A robot's lidar has to look out just above a deck while its body hangs below. The body is 60 × 60 mm and 45 mm high and weighs 250 g; its base must lie 47 mm under the deck's underside. Two M4 threads in that base stand 20 mm to either side of the lidar's axis. The deck is 3 mm thick and has two countersunk M3 holes, 52 mm to either side of the same axis. Nothing may stick up from the deck into the beam. The robot jolts over sills, and the beam must stay level. Each year 300 are needed, for dry indoor use.

Since nothing may rise above the deck, the screws go in flush from above and the threads must be on the hanger. Its two feet therefore carry pressed-in M3 nuts at ±52 mm.

Between the feet it is a hat section, folded from one strip of 1.9 mm steel. The inside is 72 mm wide, which leaves 6 mm beside the lidar on each side and keeps it clear of the bends' radii. The web lies 47 mm below the feet and has two 4.5 mm holes, so the lidar is screwed on from below.

The strip is as deep as the body, 60 mm, and the side walls stiffen it against nodding. Even at five times its weight the lidar pulls with only 12 N. Four parallel bends set the height and keep the web level with the deck. Zinc plating is enough indoors.

The model, in build123d:

```python
"""Lidar hanger. The origin is on the lidar's axis, on top of the web; the deck's underside lies 47 mm above it."""

import math
from build123d import *

SHEET = 1.9
PLATE = 3.04
CLEAR = {3: 3.4, 4: 4.5, 5: 5.5, 6: 6.6, 8: 9}  # ISO 273, medium
CLINCH_HOLE = {3: 4.2, 4: 5.4, 5: 6.4, 6: 8.7}
SLOT_Z = 368
DECK_Z = SLOT_Z - PLATE
LIDAR_BODY = (60, 60, 45)
LIDAR_Z = 318
LIDAR_SCREW_X = 20
HANGER_X = 36
HANGER_SCREW_X = 52
HANGING = (Align.CENTER, Align.CENTER, Align.MAX)


def both(half):
    """A right half and its mirror image, anticlockwise."""
    return [*half, *[(-x, y) for x, y in reversed(half)]]


def shifted(points, by, closed=True):
    """The line through points, moved to its left."""
    corners, out = [Vector(p) for p in points], []
    for k, corner in enumerate(corners):
        ways = [corner - corners[k - 1]] if closed or k else []
        ways += [corners[(k + 1) % len(corners)] - corner] if closed or k < len(corners) - 1 else []
        a, b = [Vector(-way.Y, way.X).normalized() for way in (ways[0], ways[-1])]
        out.append(tuple(corner + (a + b) * (by / (1 + a.dot(b))))[:2])
    return out


def on(points, z=0, place=Location()):
    return [place * Pos(x, y, z) for x, y in points]


def outline(points, radius=0):
    """A flat face through points, with rounded corners."""
    face = Face(Wire.make_polygon(points))
    face = face if face.normal_at().Z > 0 else Face(Wire.make_polygon(points[::-1]))
    return face.fillet_2d(radius, face.vertices()) if radius else face


def bores(places, d, depth):
    """Holes in the open part, from each place along its -z."""
    with Locations(*places):
        Cylinder(d / 2, depth, align=HANGING, mode=Mode.SUBTRACT)


def bend_radius(t):
    return math.ceil(t)


def folded(points, t, radius=None):
    """Section of folded sheet: one face runs through points, and the metal lies to their left."""
    r, other = radius or bend_radius(t), shifted(points, t, closed=False)
    face = outline([*points, *other[::-1]])
    for before, corner, after, opposite in zip(points, points[1:], points[2:], other[1:]):
        turns_left = (Vector(corner) - Vector(before)).cross(Vector(after) - Vector(corner)).Z > 0
        for spot, outer in ((corner, turns_left), (opposite, not turns_left)):
            face = face.fillet_2d(r + t * outer, [face.vertices().sort_by_distance(spot)[0]])
    return face


top, toe = DECK_Z - LIDAR_Z, HANGER_SCREW_X + 10
with BuildPart() as hanger:
    section = folded([(toe, top), (HANGER_X, top), (HANGER_X, 0), (-HANGER_X, 0), (-HANGER_X, top), (-toe, top)], SHEET)
    extrude(Plane.XZ * section, amount=LIDAR_BODY[1] / 2, both=True)
    bores(on(both([(LIDAR_SCREW_X, 0)])), CLEAR[4], SHEET)
    bores(on(both([(HANGER_SCREW_X, 0)]), top), CLINCH_HOLE[3], SHEET)

result = hanger.part
```
